In a robot's wrist, two spur pairs carry motion from the centre line to two shafts beside it, at equal speed. One gear should serve in three places: two run with each other, and the third runs with a 45-tooth wheel of module 1, 20° and 10 mm face.

Shaft axes are 45 mm apart. The shafts are 12 mm in diameter with a 4 mm parallel key, and hold the gear endways from both sides. Each side shaft has a pocket 50 mm across around it. The two pairs lie in planes that start 14 mm apart, so a gear must be narrower than that.

The worst torque is 3.3 N m, in both directions, at up to 1,700 rpm in oil. A 20:1 reduction follows each pair. Tooth flanks cannot be ground here. We need 600 a year.

Equal speed on a 45 mm centre distance, with a given module 1 wheel, settles the teeth: 45 of module 1. The tip diameter is 47 mm, which leaves 1.5 mm to the pocket's wall. The face is 10 mm, as on the wheel, and 4 mm stay free between the two planes.

The load is light. 3.3 N m at 22.5 mm radius is 147 N on the teeth. 16MnCr5, case-hardened, is chosen for wear in constant reversing. The blank is turned, broached for the key and hobbed; after hardening only the bore is ground.

Because the quench distorts the flanks, each tooth is cut 0.03 mm thin. The 0.06 mm of play in a pair is 0.06 / 22.5 / 20 = 0.00013 rad behind the reduction, under half an arcminute.

The sides are flat, without a hub, so the gear can face either way and its neighbours on the shaft locate it.

CAD program (CadQuery, mm):

```python
"""Transfer gear."""

import math
import cadquery as cq

TRANSFER_TEETH = 45
MODULE = 1
WIDTH = 10
BORE = 12
LEAD_IN = 0.3
KEY_WIDTH, KEY_DEPTH = 4, 1.8  # DIN 6885, depth in hub
BACKLASH = 0.03  # of the module, off each tooth


def polar(radius, angle):
    return radius * math.cos(math.radians(angle)), radius * math.sin(math.radians(angle))


def tip(count, module=1):
    return module * (count + 2)


def flank(module, count, root, tip, thinning=BACKLASH):
    """Points (radius, angle from the tooth's middle) up one flank of a 20 degree involute tooth."""
    base = module * count / 2 * math.cos(math.radians(20))

    def involute(r):
        return math.sqrt(r * r / base**2 - 1) - math.acos(base / r)

    half = (math.pi / 2 - thinning) / count + involute(module * count / 2)
    radii = [root + (tip - root) * f for f in (0, 0.1, 0.35, 0.65, 1)]
    return [(r, math.degrees(half - involute(r))) for r in radii]


def toothed(module, count, height):
    """A spur gear's teeth, running out past the tip circle; a tooth lies on +x."""
    points = flank(module, count, module * (count / 2 - 1.25), module * (count / 2 + 1.2))
    root, root_angle = points[0]
    pitch = 360 / count
    outline = cq.Workplane("XY").moveTo(*polar(root, -root_angle))
    for k in range(count):
        middle = k * pitch
        rising = [polar(r, middle - a) for r, a in points]
        falling = [polar(r, middle + a) for r, a in reversed(points)]
        outline = (
            outline.spline(rising[1:], includeCurrent=True)
            .lineTo(*falling[0])
            .spline(falling[1:], includeCurrent=True)
            .threePointArc(polar(root, middle + pitch / 2), polar(root, middle + pitch - root_angle))
        )
    return outline.close().extrude(height)


blank = (
    cq.Workplane("XY")
    .circle(tip(TRANSFER_TEETH, MODULE) / 2)
    .circle(BORE / 2)
    .extrude(WIDTH)
    .edges("%CIRCLE")
    .chamfer(LEAD_IN)
)

keyway = cq.Workplane("XY").box(BORE / 2 + KEY_DEPTH, KEY_WIDTH, WIDTH, centered=(False, True, False))

result = blank.intersect(toothed(MODULE, TRANSFER_TEETH, WIDTH)).cut(keyway)
```
